Please design the part that carries the flux of an electromagnet, which holds a spinning shaft sideways; 800 a year. Angles and radii are from the shaft's axis.

The shaft carries a laminated target of 50 mm diameter. The working gap is 0.35 mm. The magnet must pull toward 0°, 90°, 180° or 270° with up to 90 N, the rotor's unbalance at 480 turns a second, using coils that carry 1 A. Each coil needs a winding section of 4.5 x 9 mm on every side of its pole, and is wound before it's fitted.

The core is bonded into a 90 mm bore, between spacer rings 30 mm apart. The leads of other magnets (at 45° and 225°), the motor (135°) and the sensors (315°) run past it, and need ways 7 mm wide from radius 36 mm outward. It works in vacuum, flushed with dry nitrogen.

The field changes constantly as the shaft is corrected, so solid iron would heat and lag. I stamp 0.35 mm sheets of M270-35A and bond them into a 30 mm stack.

Eight poles, 9 mm wide, work in pairs either side of each pull direction. At 0.7 T a pole pulls 0.195 N/mm² × 270 mm² = 53 N, and a pair 2 × 53 × cos 22.5° = 98 N. Two 0.35 mm gaps then need 390 ampere-turns, or 195 turns a coil at 1 A.

The poles are straight, so finished coils slide on from the bore. The bore is 50.7 mm, and the outside 89.94 mm leaves room for adhesive.

The lead notches lie between the pole pairs. Each pair's flux closes through the ring directly behind it, so little crosses the notches, and 2 mm of iron behind them is enough to hold the ring together.

The part in CadQuery (millimetres):

```python
"""Radial core."""

import cadquery as cq

CLOSE = 0.06

COLUMN_BORE = 90
DUCT_AS = range(45, 360, 90)
DUCT_SLOT = 7
RADIAL_GAP = 0.35
TARGET_D = 50
CORE_H = 30
POLES = 8
POLE_W = 9
SLOT_D = 74
NOTCH_R, NOTCH_WEB = 39.5, 2  # to the middle of a notch's round end, where the leads pass inside the spacers; the iron behind it
MODULE_D = COLUMN_BORE - CLOSE


def notches(r, h):
    """Ways for the leads, from a round end at r out through the rim."""
    return (
        cq.Workplane("XY")
        .polarArray(r + DUCT_SLOT, DUCT_AS[0], 360, len(DUCT_AS))
        .slot2D(3 * DUCT_SLOT, DUCT_SLOT)
        .extrude(h)
    )


stock = 0

ring = cq.Workplane("XY").circle(MODULE_D / 2 + stock).circle(SLOT_D / 2).extrude(CORE_H)
poles = (
    cq.Workplane("XY")
    .polarArray(SLOT_D / 2 - 6, 180 / POLES, 360, POLES)
    .rect(16, POLE_W)
    .extrude(CORE_H)
)
webs = (
    cq.Workplane("XY")
    .polarArray(NOTCH_R, DUCT_AS[0], 360, len(DUCT_AS))
    .circle(DUCT_SLOT / 2 + NOTCH_WEB)
    .extrude(CORE_H)
)
envelope = (
    cq.Workplane("XY")
    .circle(MODULE_D / 2 + stock)
    .circle(TARGET_D / 2 + RADIAL_GAP - stock)
    .extrude(CORE_H)
)

result = ring.union(poles).union(webs).intersect(envelope).cut(notches(NOTCH_R, CORE_H))
```
